The cables in a robot's hollow upper arm must be anchored near each joint, yet be renewable through a Ø64 hand hole. Taking that hole's centre as datum and the joint's direction as forward, two posts with M4 threads stand 4 mm forward and 22 mm to each side, their ends 47 mm or more behind the rim; on each side of the middle a Ø8 loom, with a Ø6 air tube over it, runs forward 7 mm off centre and is to be held 16 mm forward by a 3.6 mm tie. The cables are tied on outside and go in with the piece, which should stand a 30 N tug; 1,000 a year, in a dry closed space.

Whatever holds the cables must go in through the hole with them, so a flat plate that bridges the posts is enough. It is 2 mm DC01 steel, laser cut, tumbled so that no edge chafes a cable, and zinc plated.

Across the posts it is 54 mm long, and it narrows to 38 mm at its forward edge. Its furthest corner then lies less than 30 mm from the hole's centre, inside the 32 mm radius, so it goes straight in without tilting.

Three 6 × 5 mm windows lie in a row 12 mm ahead of the screws. The middle one serves both ties, and each outer one takes the other end of a tie, so each loom and tube is strapped down as a pair. The posts leave room behind the plate for the straps.

CAD program (build123d, mm):

```python
"""Tie plate. The origin lies midway between the two posts, 4 mm forward of the hand hole's centre; x runs forward, and the posts' ends meet z = 0."""

import math
from build123d import *

CLEAR = {3: 3.4, 4: 4.5, 5: 5.5, 6: 6.6, 8: 9}
TIE_T = 2
TIE_HALF = 11
TIE_WINDOW = (6, 5)
TIE_POST_Y = 22
TIE_REACH = 12


def outline(points):
    """A face through corners (x, y) or (x, y, radius)."""
    stops = []
    for before, here, after in zip(points[-1:] + points[:-1], points, points[1:] + points[:1]):
        p = Vector(*here[:2])
        if len(here) == 2 or not here[2]:
            stops.append([p])
            continue
        a, b = (Vector(*before[:2]) - p).normalized(), (Vector(*after[:2]) - p).normalized()
        half = math.radians(a.get_angle(b)) / 2
        stops.append([p + a * (here[2] / math.tan(half)), p + (a + b).normalized() * (here[2] / math.sin(half) - here[2]), p + b * (here[2] / math.tan(half))])
    edges = []
    for here, after in zip(stops, stops[1:] + stops[:1]):
        if len(here) == 3:
            edges.append(Edge.make_three_point_arc(*here))
        if (after[0] - here[-1]).length > 1e-6:
            edges.append(Edge.make_line(here[-1], after[0]))
    face = Face(Wire(edges))
    return face if face.normal_at().Z > 0 else -face


def panel(x0, x1, y0, y1, r=0):
    return outline([(x0, y0, r), (x1, y0, r), (x1, y1, r), (x0, y1, r)])


def machine(cuts):
    """Takes each machined feature out of the part being built."""
    for cut in cuts:
        add(cut.solids(), mode=Mode.SUBTRACT)


TIE_POSTS = [(0, -TIE_POST_Y), (0, TIE_POST_Y)]


def pierced(edge, *holes):
    """A flat outline with round holes: each is a diameter and its places."""
    with BuildSketch() as flat:
        add(edge)
        for d, places in holes:
            with Locations(*places):
                Circle(d / 2, mode=Mode.SUBTRACT)
    return flat.sketch.face()


def tie_window(x, y=0):
    return panel(x - TIE_WINDOW[0] / 2, x + TIE_WINDOW[0] / 2, y - TIE_WINDOW[1] / 2, y + TIE_WINDOW[1] / 2, 0.5)


def tie_plate_flat():
    """It bridges two posts, with room behind for the ties; tied or bare, it passes the hand hole."""
    edge = [(-5, TIE_POST_Y + 5, 3), (5, TIE_POST_Y + 5, 3), (TIE_REACH + 6.5, TIE_HALF + 8, 3)]
    with BuildSketch() as flat:
        add(pierced(outline([*[(x, -y, r) for x, y, r in edge], *edge[::-1]]), (CLEAR[4], TIE_POSTS)))
        add([tie_window(TIE_REACH, k * (TIE_HALF - 0.5 + TIE_WINDOW[1] / 2)) for k in (-1, 0, 1)], mode=Mode.SUBTRACT)
    return flat.sketch.face()


shape = tie_plate_flat()
thick = TIE_T
cuts = ()

with BuildPart() as plate:
    extrude(shape, thick)
    machine(cuts)

result = plate.part
```
